An arm of a service robot hangs on one joint drive, and this part ties that drive into the chest frame. The datum is the drive's axis, which runs sideways.
- The frame is two upright plates. Their inner faces lie 56 mm ahead of the axis and 40 behind it. Each has two holes for M5 screws, 31 above and below the axis and 6 inward of the face that the drive's flange seats on.
- The drive slides in from outside. It has a 66 mm barrel behind a flange of 80 x 3, with eight M3 screws on a 73 mm circle, the first 22.5 degrees off the vertical, and a 4 mm dowel on that circle, straight ahead of the axis.
- Peak torque about the axis is 110 N m.
- The arm's next joint has the same peak torque. Its axis runs fore and aft, 100 mm outside the block's middle. The arm weighs about 7 kg and carries 5.
- The complete arm must slide out sideways for exchange.
- Left and right arms both need one: 300 a year.

With 110 N m between plates 96 mm apart, each plate sees 110 / 0.096 = 1150 N, or about 570 N a screw. The next joint asks for more: with the weight it tilts the block by 110 + 12 x 9.81 x 0.1 = 122 N m, which four screws take 31 mm above and below the axis, 122 / (4 x 0.031) = 980 N each. Both peaks at once, at right angles and with the weight, make about 1150 N a screw. At a friction of 0.15 that takes 7.7 kN of clamping. The program names button screws, whose shallow heads bear only 80% of what the thread does: in class 10.9 that is 0.8 x 13.3 = 10.6 kN, and 7.7 is 73% of it, which leaves too little for the scatter of tightening. So cap screws M5x12 of class 12.9 must take their place, on hardened washers and fully tightened. They yield at 15.6 kN, twice what is needed, and fit the same holes. For the block 6061-T6 is enough, milled from plate with the drive's seat bored in the same part.

The block is 96 x 80 x 12 mm. The 96 fills the frame, so the M5 screws pull the plates straight onto its edges. The 12 leaves 3.5 mm of metal on each side of those threads, and lets the eight M3 holes be tapped right through. Around the 66 mm bore at least 7 mm remains to the edges. The dowel hole is reamed, to clock the drive and share its torque with the screws. A 10 mm slot lies ahead of the bore.

The bore has a lead-in at both ends and the holes go through, so the drive can enter from either face and one part serves both shoulders.

The model, in build123d:

```python
"""Shoulder block, drawn in its place in the left shoulder: x points outward, the front is toward -y, z is up.
The drive's axis runs along x at y = 18, z = 265."""

import math
from typing import NamedTuple
from build123d import *

SHOULDER_X, SHOULDER_Y, SHOULDER_Z = 165, 18, 265  # the shoulder's centre, from the program's origin
NECK_Z = 422
SEAM = 0.5
BOSS = 10
POST = 6
SLIGHT = math.tan(math.radians(0.7))
LEAD_IN, EASE = 0.5, 0.3  # chamfers of seats and of small edges
X, Y, Z = Vector(1, 0, 0), Vector(0, 1, 0), Vector(0, 0, 1)


def across(axis, at):
    """The sketch plane square to an axis: "x" draws in (y, z), "y" in (x, z), "z" in (x, y)."""
    return {"x": Plane((at, 0, 0), Y, X), "y": Plane((0, at, 0), X, -Y), "z": Plane((0, 0, at), X, Z)}[axis]


def polar(radius, degrees):
    return radius * math.cos(math.radians(degrees)), radius * math.sin(math.radians(degrees))


def circle_of(diameter, count, first=0):
    return [polar(diameter / 2, first + 360 * k / count) for k in range(count)]


def grid_of(us, vs):
    return [(u, v) for u in us for v in vs]


def outline(*corners):
    """A sketch through corners (u, v) or (u, v, radius)."""
    points, marks = [Vector(*c[:2]) for c in corners], []
    for k, (p, corner) in enumerate(zip(points, corners)):
        a, b = (points[k - 1] - p).normalized(), (points[(k + 1) % len(points)] - p).normalized()
        radius, half = corner[2] if len(corner) > 2 else 0, math.acos(a.dot(b)) / 2
        run = radius / math.tan(half)
        marks.append((p + a * run, p + (a + b).normalized() * (radius / math.sin(half) - radius), p + b * run))
    edges = []
    for (start, middle, end), following in zip(marks, marks[1:] + marks[:1]):
        if (end - start).length > 1e-6:
            edges.append(Edge.make_three_point_arc(start, middle, end))
        if (following[0] - end).length > 1e-6:
            edges.append(Edge.make_line(end, following[0]))
    return Face(Wire(edges))


def oblong(u0, u1, v0, v1, radius=0):
    return outline((u0, v0, radius), (u1, v0, radius), (u1, v1, radius), (u0, v1, radius))


def belt(*circles):
    """A sketch wrapped anticlockwise round circles (u, v, radius); a negative radius is a hollow."""
    normals = []
    for (u0, v0, r0), (u1, v1, r1) in zip(circles, circles[1:] + circles[:1]):
        normals.append(math.degrees(math.atan2(v1 - v0, u1 - u0) - math.acos((r0 - r1) / math.hypot(u1 - u0, v1 - v0))))
    on = lambda c, angle: Vector(c[0], c[1]) + Vector(*polar(c[2], angle))
    edges = []
    for k, c in enumerate(circles):
        enter, leave = normals[k - 1], normals[k]
        sweep = (leave - enter) % 360 if c[2] > 0 else -((enter - leave) % 360)
        if c[2] and 0.01 < abs(sweep) < 359.99:
            edges.append(Edge.make_three_point_arc(on(c, enter), on(c, enter + sweep / 2), on(c, leave)))
        edges.append(Edge.make_line(on(c, leave), on(circles[(k + 1) % len(circles)], leave)))
    return Face(Wire(edges))


def rod(diameter, start, way, length):
    return Solid.make_cylinder(diameter / 2, length, Plane(Vector(start), z_dir=Vector(way)))


def cone(diameter, start, way, length, taper=SLIGHT):
    """A rod that widens along its way."""
    return Solid.make_cone(diameter / 2, diameter / 2 + taper * length, length, Plane(Vector(start), z_dir=Vector(way))) if taper else rod(diameter, start, way, length)


def turned(corners, axis="z"):
    """Corners (radius, place along the axis) revolved."""
    plane = {"z": Plane.XZ, "x": Plane((0, 0, 0), -Z, -Y), "y": Plane.XY}[axis]
    return Solid.revolve(plane * outline(*corners), 360, {"x": Axis.X, "y": Axis.Y, "z": Axis.Z}[axis])


def bore(diameter, start, way, length, both=False, c=LEAD_IN):
    """A seat with a lead-in at its mouth, or at both ends."""
    r = diameter / 2
    far = [(r, length - c), (r + c, length)] if both else [(r, length)]
    return Plane(Vector(start), z_dir=Vector(way)).location * turned([(0, 0), (r + c, 0), (r, c), *far, (0, length)])


def cut(*tools):
    add(list(tools), mode=Mode.SUBTRACT, clean=False)


PITCH = {2: 0.4, 2.5: 0.45, 3: 0.5, 4: 0.7, 5: 0.8, 6: 1.0, 8: 1.25, 10: 1.5}
CLEARANCE = {2: 2.4, 2.2: 2.6, 2.5: 2.9, 2.9: 3.4, 3: 3.4, 4: 4.5, 5: 5.5, 6: 6.6, 8: 9, 10: 11}
COUNTERBORE = {2: 4.4, 2.2: 5, 2.5: 5.2, 2.9: 6.5, 3: 6.5, 4: 8.2, 5: 10, 6: 11, 8: 15, 10: 18}
PILOT = {"PA12": 0.77, "PC-ABS": 0.85, "ABS": 0.85, "resin": 0.85}  # of a tapping screw's diameter


class Screws(NamedTuple):
    """A pattern of like screws. seats: where the heads bear; way: head to tip; grip: what they clamp; sunk: depth of the counterbore; taper: its draft."""
    kind: str
    d: float
    length: float
    grip: float
    seats: list
    way: Vector
    sunk: float
    taper: float = 0

    @property
    def name(self):
        return f"{self.kind} screw {'M' * (self.kind != 'Tapping')}{self.d:g}x{self.length:g}"

    def moved(self, place):
        return self._replace(seats=[(place * Pos(p)).position for p in self.seats], way=(place * Pos(self.way)).position - place.position)

    def mirrored(self):
        return self._replace(seats=[Vector(-p.X, p.Y, p.Z) for p in self.seats], way=Vector(-self.way.X, self.way.Y, self.way.Z))

    def clearance(self):
        holes = [rod(CLEARANCE[self.d], p, self.way, self.grip) for p in self.seats]
        return holes + [cone(COUNTERBORE[self.d], p, -self.way, self.sunk, self.taper) for p in self.seats if self.sunk]

    def depth(self):
        return self.length - self.grip + (1.5 if self.kind == "Tapping" else math.ceil(4 * PITCH[self.d]))

    def tapped(self, depth=None, material="PA12"):
        return [rod(round(PILOT[material] * self.d, 1) if self.kind == "Tapping" else self.d, p + self.way * self.grip, self.way, depth or self.depth()) for p in self.seats]

    def threads(self, depth=None):
        return [{"male": False, "d": self.d, "pitch": PITCH[self.d], "from": list(p + self.way * self.grip), "to": list(p + self.way * (self.grip + (depth or self.depth())))} for p in self.seats]

    def bosses(self, diameter=BOSS):
        """Columns from the clamped face back to the cover's wall."""
        return [cone(diameter, p + self.way * self.grip, -self.way, 150, self.taper) for p in self.seats]

    def posts(self, diameter=POST):
        """Columns from the clamped face on to the other half's wall."""
        return [cone(diameter, p + self.way * self.grip, self.way, 150, self.taper) for p in self.seats]

    def columns(self, diameter=BOSS):
        """Both, in one, for a printed cover."""
        return [rod(diameter, p - self.way * 150, self.way, 300) for p in self.seats]

    def pads(self, diameter):
        """Bridge the seam between two columns, so that the screws come tight."""
        return [rod(diameter, p + self.way * (self.grip - SEAM - 1), self.way, SEAM + 1) for p in self.seats]

    def drafted(self):
        return self._replace(taper=SLIGHT)


def screws(kind, d, length, way, face, points, grip, sunk=0):
    """Screws that point along way ("+x", "-z", ...) and enter their thread at face."""
    sign, axis = int(way[0] + "1"), way[1]
    seats = [across(axis, face - sign * grip).from_local_coords(p) for p in points]
    return Screws(kind, d, length, grip, seats, {"x": X, "y": Y, "z": Z}[axis] * sign, sunk)


def tap(*patterns, depth=None, material="PA12"):
    cut(*(hole for s in patterns for hole in s.tapped(depth, material)))


class Dowel(NamedTuple):
    """An h8 pin across a joint face, set in reamed holes with retaining compound
    middle, way: its place; between: the thickness of a part that it passes through on the way."""
    d: float
    length: float
    middle: Vector
    way: Vector
    between: float = 0

    name = property(lambda p: f"Dowel {p.d:g}x{p.length:g}")

    def moved(self, place):
        return self._replace(middle=(place * Pos(self.middle)).position, way=(place * Pos(self.way)).position - place.position)

    def seat(self, sense, depth=None):
        """Its hole in the part that lies along its way (1) or against it (-1)."""
        way = self.way * sense
        return bore(self.d, self.middle + way * self.between / 2, way, depth or (self.length - self.between) / 2 + 1.5, c=EASE)

    def drilled(self, sense):
        """A blind seat that ends in the drill's point."""
        way, r, depth = self.way * sense, self.d / 2, self.length / 2 + 1
        return Plane(self.middle, z_dir=way).location * turned([(0, 0), (r + EASE, 0), (r, EASE), (r, depth), (0, depth + 0.6 * r)])

    def passage(self):
        return rod(self.d, self.middle - self.way * self.between / 2, self.way, self.between)


def facing(origin, out, socket):
    """The place of a drive: its output looks along out, its socket along socket."""
    return Plane(origin, Vector(socket).cross(Vector(out)), Vector(out)).location


class Module(NamedTuple):
    """A hollow strain-wave joint. Its output face lies at z = 0, all else below; its socket looks toward +y."""
    label: str
    case: float  # reducer: diameter, length
    case_length: float
    flange: float  # housing: thickness of its flange, diameter behind it
    barrel: float
    output: float  # output flange: diameter, length, pilot, bolt circle, thread
    output_length: float
    pilot: float
    output_circle: float
    output_thread: float
    mount: tuple  # bolt circle, count, thread, screw length
    tube: float
    bearing: str
    stator: tuple  # outside, bore, length
    brake: tuple  # diameter, length, thread, screw length
    lid: tuple  # length, thread, screw length
    plug: tuple  # width and height of each of the two plugs, power and signal, which pass the tube one behind the other
    wire: float  # the motor's lead: three phases and the thermistor in one sleeve
    dowels: tuple  # the case's: diameter, length, angle; the output's: diameter, length
    gear: tuple  # diameter of the flexspline's cup, width of the wave generator's bearing
    neck: tuple = ()  # a slimmer length of the case, round the output bearing: diameter, length

    journal = property(lambda m: BEARINGS[m.bearing][0])
    width = property(lambda m: BEARINGS[m.bearing][2])
    nose = property(lambda m: PROUD + sum(m.neck[1:]))
    front = property(lambda m: -m.case_length)
    teeth = property(lambda m: m.front + GEAR_BACK + EASE)
    hub = property(lambda m: m.journal + 5)
    seat = property(lambda m: m.front - m.flange)
    wall = property(lambda m: m.front - m.stator[2] - 2)
    brake_face = property(lambda m: m.wall - m.width - 1)
    rear = property(lambda m: m.brake_face - m.brake[1])
    end = property(lambda m: m.rear - m.lid[0])
    idler = property(lambda m: m.end - 0.5)
    board = property(lambda m: m.rear - 4)
    shroud = property(lambda m: (2 * m.plug[0] + 3 * SHROUD_WALL, m.plug[1] + 3))
    socket = property(lambda m: Vector(0, m.brake[0] / 2 + 0.2, m.board - 0.8))
    bush = property(lambda m: math.ceil(m.wire + 1.2))
    lead_circle = property(lambda m: m.brake[0] - m.bush - 1)
    lead = property(lambda m: polar(m.lead_circle / 2, 210))
    disc = property(lambda m: m.lead_circle - m.bush - 1)
    spigot = property(lambda m: m.barrel - 3)


BEARINGS = {"MR148": (8, 14, 4, 9.8), "688": (8, 16, 5, 10.6), "6802": (15, 24, 5, 17.9), "6803": (17, 26, 5, 19.9), "6805": (25, 37, 7, 28.8), "6809": (45, 58, 7, 49), "RA8008": (80, 96, 8, 86)}
SHOULDER = Module("Shoulder", 80, 25, 3, 66, 60, 9.5, 24, 46, 4, (73, 8, 3, 30), 12, "6803", (60, 34, 16), (50, 10, 2, 20), (10.5, 2.5, 12), (7.5, 4), 3.6, (4, 14, 90, 5, 10), (63.5, 6.4))
SHROUD_WALL = 1
PROUD = 1
GEAR_BACK = 3


def mount_screws(m):
    circle, count, d, length = m.mount
    return screws("Cap", d, length, "-z", m.seat, circle_of(circle, count, 180 / count), -m.seat - m.nose - d - 1, d + 1)


def case_dowel(m):
    """Clocks the module in its link, and shares the torque with the screws."""
    d, length, angle = m.dowels[:3]
    return Dowel(d, length, Vector(*polar(m.mount[0] / 2, angle), m.front - m.flange / 2), Z, m.flange)


def ring_seat(m, place, thickness):
    """Bores, taps and reams a link for a module's housing."""
    depth = thickness if thickness < 15 else None
    cut(place * bore(m.barrel, (0, 0, m.seat), -Z, thickness, True), case_dowel(m).moved(place).seat(-1, depth))
    tap(mount_screws(m).moved(place), depth=depth)


SMALL_LENGTH = 36


class Yoke(NamedTuple):
    """A fork about y with its base below: the arm at -y is one piece with the base, the cheek at +y is screwed on"""
    eye: float  # radius round the axis
    arm: tuple  # outer and inner face
    cheek: tuple  # inner and outer face
    base: tuple  # lower and upper face
    half: float  # of the base
    foot: float  # half the arms' width at the base
    thread: float
    bearing: str
    sunk: float  # depth of the counterbores in the cheek
    root: float  # fillet between arm and base, through which all of the drive's torque passes
    way: tuple  # for the harness: width, depth of its groove
    dowel: tuple  # of the cheek: diameter, length
    hem: float  # how far the cheek reaches below the base


BIG_YOKE = Yoke(30, (-41, -35), (35, 41), (-60.5, -49.5), 25, 19, 4, SHOULDER.bearing, 0, 6, (7, 6), (5, 10), 0)
FRAME_FRONT, FRAME_BACK, PLATE_T = -38, 58, 5
WAIST_BLOCK = (-BIG_YOKE.base[0] - SHOULDER.seat, 14)  # lower face, thickness
SHOULDER_REACH, SHOULDER_BLOCK_T = 66, 12
PITCH_DRIVE = facing((SHOULDER_X - SHOULDER_REACH, SHOULDER_Y, SHOULDER_Z), X, -Y)
SHOULDER_BLOCK_X = SHOULDER_X - SHOULDER_REACH + SHOULDER.seat
NECK_DROP, NECK_BLOCK_T = 92, 10
NECK_BLOCK_Z = NECK_Z - NECK_DROP - SMALL_LENGTH
FRAME_HOLES = {"waist": grid_of((-27, 27), [WAIST_BLOCK[0] + WAIST_BLOCK[1] / 2]), "neck": grid_of((-11, 11), [NECK_BLOCK_Z - NECK_BLOCK_T / 2]),
               "left": grid_of([SHOULDER_BLOCK_X - SHOULDER_BLOCK_T / 2], (SHOULDER_Z - 31, SHOULDER_Z + 31))}
FRAME_HOLES["right"] = [(-u, v) for u, v in FRAME_HOLES["left"]]
FRAME_THREAD = {"waist": 6, "neck": 4, "left": 5, "right": 5}


def frame_screws(name, back=False):
    d = FRAME_THREAD[name]
    return screws("Button", d, 16 if d > 5 else 12, "-y" if back else "+y", FRAME_BACK if back else FRAME_FRONT, FRAME_HOLES[name], PLATE_T)


with BuildPart() as part:
    with BuildSketch(across("x", SHOULDER_BLOCK_X)):
        add(oblong(FRAME_FRONT, FRAME_BACK, SHOULDER_Z - 40, SHOULDER_Z + 40, 3))
        add(belt((-28, SHOULDER_Z - 18, 5), (-28, SHOULDER_Z + 18, 5)), mode=Mode.SUBTRACT)
    extrude(amount=-SHOULDER_BLOCK_T)
    ring_seat(SHOULDER, PITCH_DRIVE, SHOULDER_BLOCK_T)
    tap(frame_screws("left"), frame_screws("left", back=True))

result = part.part
```
